The user pushes this one-armed lever on a micro servo's output and hooks a pushrod into it. Heights count from the top of the output spline, in millimetres.

- Spline: 24 rounded teeth, 3.4 over the crests, 3.15 at the roots, 2.3 high. It should go on with about 10 N and stay on.
- A 1.4 x 4 screw secures it, in a pilot 3.4 deep in the spline.
- The case's collar lies at -2.3. A boss, 3.1 to 4.9 from the axis, rises to -1.8, and the lever sweeps over it through ±90°.
- Pushrod: 0.7 wire, at a choice of radii between 5 and 8.5.
- Stall torque: 27.3 mN m, either way.
- Used outdoors in dry weather, on model aircraft where every tenth of a gram counts.
- One per servo, 200,000 a year.

With the pushrod in the outer hole, stall gives 27.3 / 8.1 = 3.4 N, which bends the arm with 19 N mm at the hub's edge. There the arm is 3.3 mm wide and 0.9 mm thick, so it sees 12 MPa. Moulded PA6 carries that easily and is light.

The hub is 4.8 mm across and 3.2 mm high. Its splined socket is 2.1 mm deep and 0.02 mm tight, with a chamfered mouth, so it pushes on by hand and grips. Being shallower than the spline is high, the socket seats on the spline's top and leaves 0.2 mm over the collar. The arm lies at the hub's outer face, 2 mm above the boss.

Three 0.8 mm holes at 5.1, 6.6 and 8.1 mm take the wire and give the choice of throw. The screw passes a 1.5 mm hole in a 1.1 mm floor, so 2.9 mm of it enters the spline.

The part in FreeCAD (millimetres):

```python
"""Single horn, drawn socket up, so upside down from its place on the servo. Its origin is the middle of its flat face; the spline's top seats at z = 1.1."""

import math
import FreeCAD as App
import Part
from FreeCAD import Vector

EDGE = 0.2
DRAFT = 0.5
LEAD_IN = 0.3
LEAD_ANGLE = 30
PRESS = 0.02
CRUSH = 0.045
SPLINE_TEETH = 24
SPLINE_D = 3.4
SPLINE_ROOT = 3.15
HORN_HUB_D, HORN_H, HORN_SOCKET, HORN_SCREW_HOLE = 4.8, 3.2, 2.1, 1.5
ARM_T, ARM_ROOT, ARM_TIP, ARM_HOLE, ARM_HOLES = 0.9, 3.4, 3, 0.8, (5.1, 6.6, 8.1)
ARM_BLEND = 0.6


def polar(r, angle):
    return Vector(r * math.cos(math.radians(angle)), r * math.sin(math.radians(angle)), 0)


def spline_teeth(press=0.0):
    """The outline of the output spline, with round crests and roots, or with a press that of a horn's socket."""
    step = 360 / SPLINE_TEETH
    tip, root = (SPLINE_D - press) / 2, (SPLINE_ROOT - press) / 2
    middle = (tip + root) / 2
    teeth = []
    for k in range(SPLINE_TEETH):
        a = k * step
        teeth.append(Part.Arc(polar(middle, a - step / 4), polar(tip, a), polar(middle, a + step / 4)).toShape())
        teeth.append(Part.Arc(polar(middle, a + step / 4), polar(root, a + step / 2), polar(middle, a + 3 * step / 4)).toShape())
    return Part.Face(Part.Wire(teeth))


def lead_in(d, z, depth=LEAD_IN):
    """The cone that chamfers the mouth, at height z, of a hole of d that runs down from there, and the ends of the socket's teeth."""
    slope = math.tan(math.radians(LEAD_ANGLE))
    height = depth + 2 * CRUSH / slope
    return Part.makeCone(d / 2 - 2 * CRUSH, d / 2 + depth * slope, height, Vector(0, 0, z - height))


end = ARM_HOLES[-1]
outline = Part.makePolygon([
    Vector(end, ARM_TIP / 2, 0),
    Vector(0, ARM_ROOT / 2, 0),
    Vector(0, -ARM_ROOT / 2, 0),
    Vector(end, -ARM_TIP / 2, 0),
])
tip_arc = Part.Arc(Vector(end, -ARM_TIP / 2, 0), Vector(end + ARM_TIP / 2, 0, 0), Vector(end, ARM_TIP / 2, 0)).toShape()
arm = Part.Face(Part.Wire(outline.Edges + [tip_arc])).extrude(Vector(0, 0, ARM_T))

plate = arm.fuse(Part.makeCylinder(HORN_HUB_D / 2, ARM_T)).removeSplitter()
corners = [
    e for e in plate.Edges
    if e.BoundBox.ZLength > ARM_T / 2
    and abs(e.CenterOfMass.y) > ARM_TIP / 2
    and math.hypot(e.CenterOfMass.x, e.CenterOfMass.y) < HORN_HUB_D / 2 + ARM_BLEND
]
plate = plate.makeFillet(ARM_BLEND, corners)
for r in ARM_HOLES:
    plate = plate.cut(Part.makeCylinder(ARM_HOLE / 2, ARM_T, Vector(r, 0, 0)))

hub_h = HORN_H - ARM_T
hub = Part.makeCone(HORN_HUB_D / 2, HORN_HUB_D / 2 - hub_h * math.tan(math.radians(DRAFT)), hub_h, Vector(0, 0, ARM_T))
hub = hub.makeFillet(EDGE, [e for e in hub.Edges if e.BoundBox.ZMin > HORN_H - 0.01])
lever = plate.fuse(hub).removeSplitter()

# The socket is a little tight, so that the horn pushes on with a finger and stays
socket = spline_teeth(PRESS).translated(Vector(0, 0, HORN_H)).extrude(Vector(0, 0, -HORN_SOCKET))
lever = lever.cut(socket)
lever = lever.cut(lead_in(SPLINE_ROOT, HORN_H, LEAD_IN))
lever = lever.cut(Part.makeCylinder(HORN_SCREW_HOLE / 2, HORN_H))

result = lever
Part.show(result)
```
